The swinging tube of a tunnel sprayer's concrete pump turns at its outlet in this bearing, 60° back and forth at every stroke. A hard-chromed journal of 149.9 mm runs in it; the steel housing has a 170 mm seat 56 mm deep, then toward the hopper a 180 mm recess 21 mm deep that must also take a wiper 16 mm wide, and a grease drilling meets the seat 44 mm from the recess's floor. Beyond the seat a pressure cup seals the journal against the concrete in the line. At the tube's inlet concrete at 55 bar pushes on the 190 mm circle of the rubber ring behind the wear ring, with 156 kN at 210 mm from the tube's axis, which the two bearings, 640 mm apart, hold as a couple; grit is always near, and 60 a year are required.

The couple gives 156 x 210 / 640 = 51 kN on this bearing. Slow swinging under load with grit about suits greased phosphor bronze, turned from bar or tube.

The bush is 60 mm long with a 10 mm wall. The pressure is 51,000 / (150 x 59) = 5.8 MPa, which is low for bronze. Its 179 x 5 mm flange seats on the recess's floor, stops the bush from creeping toward the line and leaves exactly the wiper's 16 mm. A flange of the recess's full 180 mm would have no play there and could jam before it seats; 179 mm leaves 0.5 mm all round.

Outside it is 0.09 mm over the seat for a press fit, with a short lead to start it straight. The bore is turned 0.09 mm large and closes to 150 mm when pressed in, so the journal has 0.1 mm of play.

A 5 mm hole 44 mm from the flange meets the grease drilling. Grease enters at the far end, crosses the bearing and pushes grit out under the wiper.

CAD program (build123d, mm):

```python
"""Outlet bush. The recess's floor is z = 0, and +z points to the hopper.

OUTLET_SEAT_Z and OUTLET_GREASE_Z run the other way, from the outer face of the hopper's cover.
"""

from collections import namedtuple
from build123d import *

Bush = namedtuple("Bush", "bore d long flange flange_t chamfer", defaults=[1])
JOURNAL_D = 150
OUTLET_GREASE_Z = 35
OUTLET_SEAT_Z = -9
PRESS = 0.09  # a bush's bore is turned that much over, and closes as it is pressed in
OUTLET_BUSH = Bush(JOURNAL_D, 170, 60, 179, 5)  # the flange has 1 mm of play in its 180 recess


def turned(profile):
    """A solid of revolution about z, from its (radius, z) corners."""
    with BuildPart() as round_part:
        with BuildSketch(Plane.XZ):
            Polygon(*profile, align=None)
        revolve(axis=Axis.Z)
    return round_part.part


def flanged_bush(bush, inside=None):
    """The flange stands on z = 0. The bore has a chamfer there, or else the corners given as inside."""
    bore, seat, flange, low, top = (bush.bore + PRESS) / 2, (bush.d + PRESS) / 2, bush.flange / 2, bush.flange_t - bush.long, bush.flange_t
    inside = inside or [(bore + bush.chamfer, top), (bore, top - bush.chamfer)]
    return turned([(bore, low), (seat - 0.6, low), (seat, low + 2), (seat, 0), (flange, 0), (flange, top), *inside])


with BuildPart() as bush:
    add(flanged_bush(OUTLET_BUSH))
    with Locations((0, 0, OUTLET_SEAT_Z - OUTLET_GREASE_Z)):
        Cylinder(5 / 2, OUTLET_BUSH.flange / 2, rotation=(0, 90, 0), align=(Align.CENTER, Align.CENTER, Align.MIN), mode=Mode.SUBTRACT)  # grease enters behind the pressure cup, and leaves under the wiper

result = bush.part
```
